Your part closes a toy's clockwork on the spring's side, without screws or tools.

Datum: the winding axis, as (back, up), and this part's outer face; depths run inward, in mm.
- It meets a partition at depth 4.1. The spring there is 3 wide and needs 3.2 of room.
- Two 1.4 pins enter 2.1 past the partition, at (-8.3, 9.1) and (8.3, -9.8).
- The winding shaft's end, 1.8 across, turns at (0, 0). It must be reachable from outside, to back it while a knob is pressed on the other end. A 2.4 cam shaft turns in and passes through at (-4.68, -5.99).
- The opposite half has three ramped lugs, 2 wide and 0.45 proud, with their catching edge at depth 9.1. They sit at top middle, and front and back 5.6 below the axis.
- Shared outline: 22 × 24, corners 4, centred 0.2 low.
- A leg 3 thick slides 0.15 off the outer face, guided at (-7.38, 6.73) by its 2.2 slot.

Quantity: 300,000 a year.

Closing without screws calls for snaps, and two shafts turn in the floor, so acetal suits both. The part is an injection-moulded tray with a 0.9 mm floor and 1 mm walls.

Three straps reach past the partition to the lugs. Each is 1.05 mm thick, with a 2.3 mm window and a 1.1 mm bar at its end. Riding over a 0.45 mm lug bends about 5.1 mm of strap: 1.5 × 1.05 × 0.45 / 5.1² = 2.7% strain, which acetal takes once. The window leaves 0.1 mm beyond the lug, so that it latches.

Both shafts run in through holes with 0.08 mm of play. The winding shaft's hole is open, so an anvil can reach its end. Posts inside take the pins with 0.04 mm of play.

The leg's peg is 2 mm thick. It is moulded long, and its end is upset hot into a 3.6 mm head over the fitted leg.

The model, in FreeCAD:

```python
"""Spring case.

The winding axis is z, with x toward the back and y up. The outer face lies at z = 5.5, and the brief's depths run from it toward -z:
the partition, at depth 4.1, is met at z = 1.4.
"""

from math import cos, radians, sin, tan
import FreeCAD as App
import Part
from FreeCAD import Vector


def polar(radius, angle, centre):
    return centre + Vector(radius * cos(radians(angle)), radius * sin(radians(angle)), 0)


def lean(length, angle):
    return length * tan(radians(angle))


FINE_DRAFT = 0.6
LEAD_IN = 0.3
END_D = 1.8
CASE_W, CASE_D, CASE_H, CASE_R, CASE_DROP = 11, 22, 24, 4, 0.2
LID = 0.9
WALL, ROOT_R, SPRING_ROOM = 1, 0.4, 3.2
SIDE = CASE_W / 2
SPRING_FLOOR = SIDE - LID
SPRING_RIM = SPRING_FLOOR - SPRING_ROOM
PLAY = 0.08
END_PLAY = 0.1
MOUTH = 0.1
PIN_D = 1.4
PIN_PLAY = 0.04
POST_D = 3.4
PINS = [(-8.3, 9.1), (8.3, -9.8)]
LUG_W = 2
LUG_Z = -3.6
STRAP_T = 1.05
STRAP_BAR = 1.1
SNAP_DROP = 5.4
SNAP_PLAY = 0.15
STRAP_W = LUG_W + 2 * (SNAP_PLAY + STRAP_BAR)
SNAPS = [(0, CASE_H / 2, 0), (-SNAP_DROP, CASE_D / 2, 90), (SNAP_DROP, CASE_D / 2, -90)]
MODULE = 0.3
DRIVE_TEETH = 41
CAM_PINION = 10
MESH_IN = 0.05  # the bearings stand this much closer, as the teeth push the shafts apart: the contact ratio stays above 1.1 with all play taken up
TO_CAM = 232
WIND_AT = Vector(0, 0, 0)
CAM_AT = polar(MODULE * (DRIVE_TEETH + CAM_PINION) / 2 - MESH_IN, TO_CAM, WIND_AT)
CAM_SHAFT_D = 2.4
LEG_X = 5.65
THIGH_T = 3
GUIDE, GUIDE_AIM = 13, 102  # the peg stands high and forward, so that the heel lands softly and the toe leaves the floor early
PEG_D = 2
PEG_HEAD_D = 3.6
PEG_HEAD_H = 0.9
LEG_OUT = LEG_X + THIGH_T + END_PLAY
PEG_AT = polar(GUIDE, GUIDE_AIM, CAM_AT)


def rod(d, start, end, at):
    """A cylinder along z."""
    return Part.makeCylinder(d / 2, end - start, Vector(at[0], at[1], start))


def bore(d, at, face, end, mouth=LEAD_IN):
    """The cutter of a hole along z, with a lead-in on the face that the shaft enters."""
    lead_in = Part.makeCone(d / 2 + mouth, d / 2, mouth, Vector(at[0], at[1], face))
    return rod(d, face, end, at).fuse(lead_in)


def case_outline(inset, z):
    r = CASE_R - inset
    x, y = CASE_D / 2 - CASE_R, CASE_H / 2 - CASE_R
    corners = [(x, y, 0), (-x, y, 90), (-x, -y, 180), (x, -y, 270)]
    arcs = [Part.makeCircle(r, Vector(cx, cy - CASE_DROP, z), Vector(0, 0, 1), a, a + 90) for cx, cy, a in corners]
    edges = []
    for arc, following in zip(arcs, arcs[1:] + arcs[:1]):
        start = arc.valueAt(arc.LastParameter)
        end = following.valueAt(following.FirstParameter)
        edges += [arc, Part.makeLine(start, end)]
    return Part.Wire(edges)


def case_layer(inset, start, end):
    """The case's outline between two heights, drafted inward."""
    outlines = [case_outline(inset, start), case_outline(inset + lean(end - start, FINE_DRAFT), end)]
    return Part.makeLoft(outlines, True, True)


def block(width, low, high, start, end, taper):
    """A drafted block on a rectangle that is centred in x and runs from low to high in y."""
    wires = []
    for z, inset in ((start, 0), (end, lean(abs(end - start), taper))):
        x, y1, y2 = width / 2 - inset, low + inset, high - inset
        wires.append(Part.makePolygon([Vector(-x, y1, z), Vector(x, y1, z), Vector(x, y2, z), Vector(-x, y2, z), Vector(-x, y1, z)]))
    return Part.makeLoft(wires, True, True)


def snap_places():
    """The three snaps on the case's outline, with y pointing outward."""
    return [
        App.Placement(Vector(0, -CASE_DROP, 0), App.Rotation(Vector(0, 0, 1), turn)) * App.Placement(Vector(x, y, 0), App.Rotation())
        for x, y, turn in SNAPS
    ]


def case_half(rim, floor):
    """A tray that is open at the rim, with the leg's peg on its outside."""
    chamber = case_layer(WALL, rim, floor)
    chamber = chamber.makeFillet(ROOT_R, [e for e in chamber.Edges if abs(e.CenterOfMass.z - floor) < 0.001])
    tray = case_layer(0, rim, SIDE).cut(chamber)
    posts = [
        Part.makeCone(POST_D / 2, POST_D / 2 + lean(floor - rim, FINE_DRAFT), floor - rim, Vector(x, y, rim))
        for x, y in PINS
    ]
    # A peg guides the leg. Once the leg is on, its end is upset hot into a head, which holds the leg upright against the case.
    peg = rod(PEG_D, SIDE, LEG_OUT, PEG_AT)
    head = rod(PEG_HEAD_D, LEG_OUT, LEG_OUT + PEG_HEAD_H, PEG_AT)
    head = head.makeChamfer(LEAD_IN / 2, [e for e in head.Edges if abs(e.CenterOfMass.z - LEG_OUT - PEG_HEAD_H) < 0.001])
    return tray.multiFuse(posts + [peg.fuse(head)]).removeSplitter()


def strap_window():
    """The opening of a strap, in which the lug lies, with room for it to latch."""
    start = LUG_Z - END_PLAY
    return block(LUG_W + 2 * SNAP_PLAY, -2 * STRAP_T, 2 * STRAP_T, start, start + SIDE - LUG_Z, -FINE_DRAFT)


# A strap reaches past the partition and snaps over a lug of the gear case
reach, root = [
    block(STRAP_W, inner, STRAP_T, SPRING_RIM, end, FINE_DRAFT)
    for inner, end in ((0, LUG_Z - END_PLAY - STRAP_BAR), (-WALL / 2, SPRING_FLOOR))
]
strap = reach.fuse(root).removeSplitter().cut(strap_window())

case = case_half(SPRING_RIM, SPRING_FLOOR)
# The winding shaft runs right through, so that an anvil can back it while the knob is pressed on
for d, at in ((END_D, WIND_AT), (CAM_SHAFT_D, CAM_AT)):
    case = case.cut(bore(d + PLAY, at, SPRING_FLOOR, SIDE, MOUTH))
for at in PINS:
    case = case.cut(bore(PIN_D + PIN_PLAY, at, SPRING_RIM, SPRING_FLOOR))
case = case.multiFuse([strap.transformed(place.toMatrix()) for place in snap_places()]).removeSplitter()

result = case
Part.show(result)
```
